A solar panel cleaner rolls on wheels driven by two long tubular shafts, and this part ends each tube. Measured from its inner end, it sits 40 mm deep in the tube's 15 mm bore with a 6 mm cross pin at 18 mm, then carries a keyed wheel with a 15 mm bore from 40 to 68 mm; a 6002 ball bearing (15 × 32 × 9) lies from 106 to 115 mm, and after a 1 mm shim a keyed bevel pinion with a 15 mm bore from 116 to 135 mm. At the beam's other end the same part runs in a 15 mm flange bearing from 117 to 133.5 mm instead. Peak torque is 28 N m, the wheel carries about 100 N, dust and dew reach it, and 1,200 are made a year.

Wheel and bearing need a stop each, 38 mm apart, so I turn one 19 mm collar between them. It sets both places without a spacer, and the part comes from 20 mm bar. Stainless 303 cuts well and needs no coating on its fits.

Two ground diameters follow from the neighbours. The bearing's seat is 15.01 mm, for a light press fit. Everything else is 14.98 mm, so that tube, wheel, pinion and flange bearing slide on.

Two seats for 5 × 5 × 14 keys lie at 54 and 125 mm, under the wheel and the pinion. The second stays empty at the end without a pinion, which keeps this to one part.

The weakest section is at the 6 mm cross hole. There 28 N m gives about 70 MPa of shear, half of what the steel yields at.

The part in CadQuery (millimetres):

```python
"""End stub. Carries a running wheel on one side of its collar, a bearing and, at the upper end, a pinion on the other."""

import cadquery as cq

LEAD_IN = 0.5
AXLE_D = 25
MOTOR_SHAFT = 20
SHAFT_D, SHAFT_PLAY, SEAT_D, COLLAR_D = 15, 0.02, 15.01, 19
KEYS = {SHAFT_D: (5, 5, 3, 2.3), MOTOR_SHAFT: (6, 6, 3.5, 2.8), AXLE_D: (8, 7, 4, 3.3)}  # DIN 6885: width, height, depth in the shaft, depth in the hub
SHORT_KEY = 14
LINE_D = 18
LINE_SOCKET = 40
LINE_PIN, LINE_PIN_D = 22, 6  # ISO 8752, tight in tube and stub
STUB_STEPS = (68, 106, 115, 135)  # collar from and to, end of the bearing seat, length
STUB_KEYS = (54, 125)


def turned(profile):
    """Revolves (radius, z) points about Z."""
    return cq.Workplane("XZ").polyline(profile).close().revolve(360, (0, 0, 0), (0, 1, 0))


def stepped(steps, lead=LEAD_IN):
    """(radius, z) points of a shaft from (diameter, from, to) steps, with a lead-in at each end."""
    points = [(d / 2, z) for d, a, b in steps for z in (a, b)]
    (r0, z0), (r1, z1) = points[0], points[-1]
    return [(r0 - lead, z0), (r0, z0 + lead), *points[1:-1], (r1, z1 - lead), (r1 - lead, z1)]


def shaft(profile):
    return turned([(0, profile[0][1]), *profile, (0, profile[-1][1])])


def keyseat(d, z, length):
    """The seat of a DIN 6885 A key, on the +x side of a shaft along Z."""
    width, _, depth, _ = KEYS[d]
    return (
        cq.Workplane("YZ", origin=(d / 2 - depth, 0, z))
        .slot2D(length + 0.2, width, 90)
        .extrude(d / 2 + depth)
    )


RUN_D = SHAFT_D - SHAFT_PLAY
END_STUB = stepped([(RUN_D, 0, STUB_STEPS[0]), (COLLAR_D, *STUB_STEPS[:2]), (SEAT_D, *STUB_STEPS[1:3]), (RUN_D, *STUB_STEPS[2:])])

stub = shaft(END_STUB)
for z in STUB_KEYS:
    stub = stub.cut(keyseat(SHAFT_D, z, SHORT_KEY))

line_pin_hole = (
    cq.Workplane("XZ", origin=(0, 0, LINE_SOCKET - LINE_PIN))
    .circle(LINE_PIN_D / 2)
    .extrude(LINE_D / 2, both=True)
)
stub = stub.cut(line_pin_hole)

result = stub
```
